A small crank works a steel push wire, and this pin joins the two. 800 a year.

Datum: the crank's outer face, on the pin's axis.
- Crank: brass, 4 mm thick, with a reamed Ø2 through hole
- Wire: stainless, 1 mm, ending in one full coil of 2.8 mm inside diameter and 2.1 mm width; it must turn freely and tilt slightly
- A wall stands 5.3 mm from the crank's face
- Load: up to 7 N across the pin when the wire pushes, at the middle of the coil; more when it pulls a held flipper near the end of the stroke
- Speed: 20 turns a minute for hours at a time, dry, indoors
- The wire must come off for repair; the pin need not

The coil rubs here on every turn, so the pin should be the softer, bearing-grade partner to the steel wire. I use phosphor bronze, turned from bar.

The shank is 2.025 mm for the Ø2 hole, a press fit of 0.025 mm, and 3.8 mm long so that it stays inside the crank. A step up to Ø2.5 stops it at the crank's face and gives the coil 0.3 mm of play. The running length is 2.9 mm for a 2.1 mm coil, which leaves room to tilt.

Beyond it a 0.55 mm groove takes a standard 1.9 mm E-clip, so the wire comes off without disturbing the press fit. The pin ends 4.15 mm out, clear of the wall. Bending at the shank is small: 7 N × 1.45 mm over 0.8 mm³ is about 13 MPa, which leaves room for the harder pull.

The part in FreeCAD (millimetres):

```python
"""Crank pin. z = 0 is the shoulder that stops on the crank; the wire's eye runs between it and the groove for the clip."""

import FreeCAD as App
import Part
from FreeCAD import Vector

PIN_SEAT = 2
PIN_PRESS = 0.025
PIN_D = PIN_SEAT + PIN_PRESS
PIN_CHAMFER = 0.2
CRANK_PIN, CRANK_PIN_SHANK, CRANK_PIN_END = (2.5, 2.9), 3.8, 0.7
E_CLIP, E_CLIP_GROOVE = (1.9, 4.5, 0.5), 0.55  # DIN 6799: groove, outside, thickness; the groove's width

length = CRANK_PIN[1] + E_CLIP_GROOVE + CRANK_PIN_END
crank_pin = Part.makeCylinder(PIN_D / 2, CRANK_PIN_SHANK, Vector(0, 0, -CRANK_PIN_SHANK))
crank_pin = crank_pin.fuse(Part.makeCylinder(CRANK_PIN[0] / 2, length)).removeSplitter()

ends = [e for e in crank_pin.Edges
        if e.CenterOfMass.z < -CRANK_PIN_SHANK + 0.01 or e.CenterOfMass.z > length - 0.01]
crank_pin = crank_pin.makeChamfer(PIN_CHAMFER, ends)

groove_base = Vector(0, 0, CRANK_PIN[1])
groove = Part.makeCylinder(CRANK_PIN[0], E_CLIP_GROOVE, groove_base)
groove = groove.cut(Part.makeCylinder(E_CLIP[0] / 2, E_CLIP_GROOVE, groove_base))
crank_pin = crank_pin.cut(groove)

result = crank_pin
Part.show(result)
```
